This is the top of a welded box girder for a light bridge that carries only cabinets and beacons. The bridge weighs 1,060 kg, spans 5 m and is 400 mm deep.

Datum: the middle of the girder, x along it and y across. The two webs run to x = ±2,950, with outer faces at y = ±138. They are welded from outside.

At each of x = ±2,400 sits a cabinet with M6 screws at ±164, ±70 from that point, and an earth screw at −164, −95. At each of x = ±2,800 sits a beacon with two M6 screws at ±80 along x, which reach 12 mm down. Nobody can get inside the closed box. Ten a year, painted, indoors.

Because the box is closed, everything on top must screw into the flange itself. That sets its thickness: 12 mm takes the full reach of the beacon screws. Bending asks for far less. About 10.4 kN × 5 m / 8 = 6.5 kN m over a depth of 0.39 m puts 17 kN into the flange, under 5 MPa.

It is one S235 plate, 5,900 × 300 × 12 mm, laser-cut to the length of the webs. At 300 mm wide it stands 12 mm past each web, a ledge for the outside fillet weld.

The fourteen M6 threads, seven at each end, are drilled and tapped once the girder is welded, so shrinkage doesn't move them against the cabinets and beacons.

The model, in CadQuery:

```python
"""White top flange."""

import cadquery as cq

RIB = 12
SIDES = (-1, 1)


def grid(xs, ys):
    return [(x, y) for x in xs for y in ys]


def square(half_x, half_y, at=(0, 0)):
    return grid((at[0] - half_x, at[0] + half_x), (at[1] - half_y, at[1] + half_y))


WHITE_L = 5900
GIRDER_W = 300
CABINET = (300, 210, 500)
CABINET_X = 2400
EAR = 14
CABINET_BOLTS = square(CABINET[0] / 2 + EAR, 70)
CABINET_EARTH = (-CABINET[0] / 2 - EAR, -95)
BEACON_D = 140
BEACON_X = 2800


def moved(points, at):
    return [(x + at[0], y + at[1]) for x, y in points]


def beacon_holes(d, at=(0, 0)):
    return moved(grid((-d / 2 - 10, d / 2 + 10), [0]), at)


taps = [p for s in SIDES
        for p in moved([*CABINET_BOLTS, CABINET_EARTH], (s * CABINET_X, 0)) + beacon_holes(BEACON_D, (s * BEACON_X, 0))]

result = (
    cq.Workplane("XY")
    .box(WHITE_L, GIRDER_W, RIB, centered=(True, True, False))
    .faces(">Z")
    .workplane(origin=(0, 0, RIB))
    .pushPoints(taps)
    .hole(6)
)
```
